One part joins the hose of an exercise glove to everything that handles air in its table unit. x runs inward from the housing's outer face.

- Hose plug: an 8 mm shank, then a 7 mm nose reaching x = 9.5, with an O-ring (4 mm bore, 2 mm cord) at x = 5.9. Two opposite lugs, 2.4 mm wide, reach 5 mm from the axis, from x = 0.25 to 2.45. It locks with a quarter turn and a click.
- Housing: an 11.1 mm hole in a 2.2 mm wall, split through its middle. Inside, two ribs stand 14.2 mm apart from x = 2.5 to 6.
- Two valves: 5 x 2.5 silicone tubes, one to each side, at x = 30.
- Upward: 5 x 2 silicone tubes at x = 20 (sensor) and 30 (vent), and a relief valve with a 3 mm rubber socket at x = 12.5.
- Pressure from −60 to +105 kPa. 20,000 a year.

Five branches from separate tees would mean more joints to leak, so I mould socket and manifold as one piece. PP gives a little, which the click needs.

The plug's O-ring runs in a drafted bore, 7.24 mm across where the ring sits: 1.62 mm of gap for a 2 mm cord, a squeeze of 19 %. The mouth is wider, 8.2 mm, so the ring passes the bayonet's slots without being cut. The lugs turn in two windows behind the flange and ride over a small ridge in each, just before the stop. At 105 kPa the air pushes the plug out with only 4.3 N.

A 14 mm flange outside and a square collar inside keep the socket in the wall. The collar is 14 mm across, between ribs 14.2 mm apart, so it takes the twist of locking.

Behind it a 7 mm stem carries two side barbs and three upright ones. The sensor's and vent's are slimmer, 3.2 mm at the barb, for their 2 mm tube; the others have 3.7 mm.

CAD program (CadQuery, mm):

```python
"""Air socket. Takes the hose plug, and joins it by barbs to both solenoid valves, the vent valve, the sensor and the relief valve."""

import math
import cadquery as cq

DRAFT, CORE_DRAFT = 1, 0.6
CORE_TAPER = math.tan(math.radians(CORE_DRAFT))
TUBE_D = 5
TUBE_BARB = (3.3, 3.7, 1.9, 7)  # stem, barb, bore, length
FINE_BARB = (2.8, 3.2, 1.4, 6)


def turned(points):
    """A profile in the XY plane, revolved about the x axis."""
    return cq.Workplane("XY").polyline(points).close().revolve(360, (0, 0, 0), (1, 0, 0))


def barb(size, start, shoulder, shoulder_d):
    """A hose tail along x: a shoulder from start on, then stem and barb."""
    stem, crest, _, length = size
    return turned([(start, 0), (shoulder + length, 0), (shoulder + length, stem / 2), (shoulder + length / 2, crest / 2), (shoulder + length / 2, stem / 2),
                   (shoulder, stem / 2), (shoulder, shoulder_d / 2), (start, shoulder_d / 2)]).val()


def passage(d, x0, x1):
    """A cored hole along x, d across at x1 and narrowing toward x0."""
    return cq.Solid.makeCone(d / 2 - (x1 - x0) * CORE_TAPER, d / 2, x1 - x0, cq.Vector(x0, 0, 0), cq.Vector(1, 0, 0))


UNIT_R = 65
NOZZLE_L = 5
CROSS_Y = -35
CROSS_SHOULDER = 4.5
SENSOR_Y = -45
RELIEF_Y = -52.5
RISER = 6
SOCKET_D, SOCKET_BORE, SOCKET_DEPTH, SOCKET_FLANGE, FLANGE_T, COLLAR_AT, CROSS_D, CROSS_BORE = 11, 7.2, 12, 14, 1.5, 2.9, 7, 3.6
SQUARE = 14
SQUARE_T = 2.5
MOUTH_D, MOUTH_L = 8.2, 4.5  # the socket is wider past its bayonet slots, so that they don't cut the O-ring
BAYONET_R, BAYONET_W, BAYONET_L, BAYONET_PLAY = 5, 2.4, 2.2, 0.25  # two lugs lock the plug with a quarter turn
DETENT_R, DETENT_AT = 0.5, 1.8  # they click over two ridges, 0.2 in their way, just before the stops
UPWARD = (0, -90, 0)
CROSS_X = UNIT_R + CROSS_Y
CROSS_BARB = (*TUBE_BARB[:3], 6)
CROSS_TAILS = [cq.Location((CROSS_X, 0, 0), (0, 0, turn)) for turn in (-90, 90)]
RISERS = [(cq.Location((UNIT_R + y, 0, 0), UPWARD), size) for y, size in ((CROSS_Y, FINE_BARB), (SENSOR_Y, FINE_BARB), (RELIEF_Y, CROSS_BARB))]


def socket_bore():
    return turned([(-FLANGE_T, 0), (CROSS_X + 2, 0), (CROSS_X + 2, CROSS_BORE / 2 - 0.2), (SOCKET_DEPTH - FLANGE_T, CROSS_BORE / 2), (SOCKET_DEPTH - FLANGE_T, SOCKET_BORE / 2 - 0.02),
                   (MOUTH_L + 1 - FLANGE_T, SOCKET_BORE / 2 + 0.04), (MOUTH_L - FLANGE_T, MOUTH_D / 2), (0.4 - FLANGE_T, MOUTH_D / 2 + 0.05), (-FLANGE_T, MOUTH_D / 2 + 0.4)])


def bayonet_keyways():
    return cq.Workplane("XY", origin=(-FLANGE_T, 0, 0)).box(FLANGE_T + 1, 2 * (BAYONET_R + BAYONET_PLAY), BAYONET_W + 2 * BAYONET_PLAY, centered=(False, True, True))


def bayonet_windows():
    """The quarters behind the flange in which the lugs turn: the upper one, then the lower."""
    edge = BAYONET_W / 2 + BAYONET_PLAY
    length = BAYONET_L + 2 * BAYONET_PLAY
    spread = 2 * SOCKET_D * math.tan(math.radians(DRAFT))
    window = (
        cq.Workplane("XY", origin=(-0.05 + length / 2, -edge + SOCKET_D / 2, -edge))
        .rect(length, SOCKET_D)
        .workplane(offset=SOCKET_D)
        .rect(length + spread, SOCKET_D + spread)
        .loft(ruled=True)
    )
    ridge = cq.Workplane("XY", origin=(-0.05, DETENT_AT, -BAYONET_R)).circle(DETENT_R).extrude(2 * BAYONET_R)
    window = window.cut(ridge)
    return [window, window.rotate((0, 0, 0), (1, 0, 0), 180)]


tails = [barb(CROSS_BARB, 0, CROSS_SHOULDER, TUBE_D).moved(place) for place in CROSS_TAILS]
tails += [barb(size, 0, RISER, TUBE_D - 0.2).moved(place) for place, size in RISERS]
slots = [bayonet_keyways(), *bayonet_windows()]
bores = [passage(size[2], 0.5, RISER + size[3]).moved(place) for place, size in RISERS]
bores += [passage(CROSS_BARB[2], 0.5, RISER + NOZZLE_L).moved(place) for place in CROSS_TAILS]
collar = cq.Workplane("XY", origin=(COLLAR_AT + SQUARE_T / 2, 0, 0)).rect(SQUARE_T, SQUARE).extrude(SQUARE / 2, both=True, taper=CORE_DRAFT)

socket = turned([
    (-FLANGE_T, 0), (-FLANGE_T, SOCKET_FLANGE / 2), (-0.05, SOCKET_FLANGE / 2), (-0.05, SOCKET_D / 2),
    (SOCKET_DEPTH, SOCKET_D / 2), (SOCKET_DEPTH + 1, CROSS_D / 2),  # the blend into the stem
    (CROSS_X + 3.5, CROSS_D / 2), (CROSS_X + 3.5, 0),
]).union(collar)
for tail in tails:
    socket = socket.union(tail)
for hollow in [socket_bore(), *slots, *bores]:
    socket = socket.cut(hollow)

result = socket
```
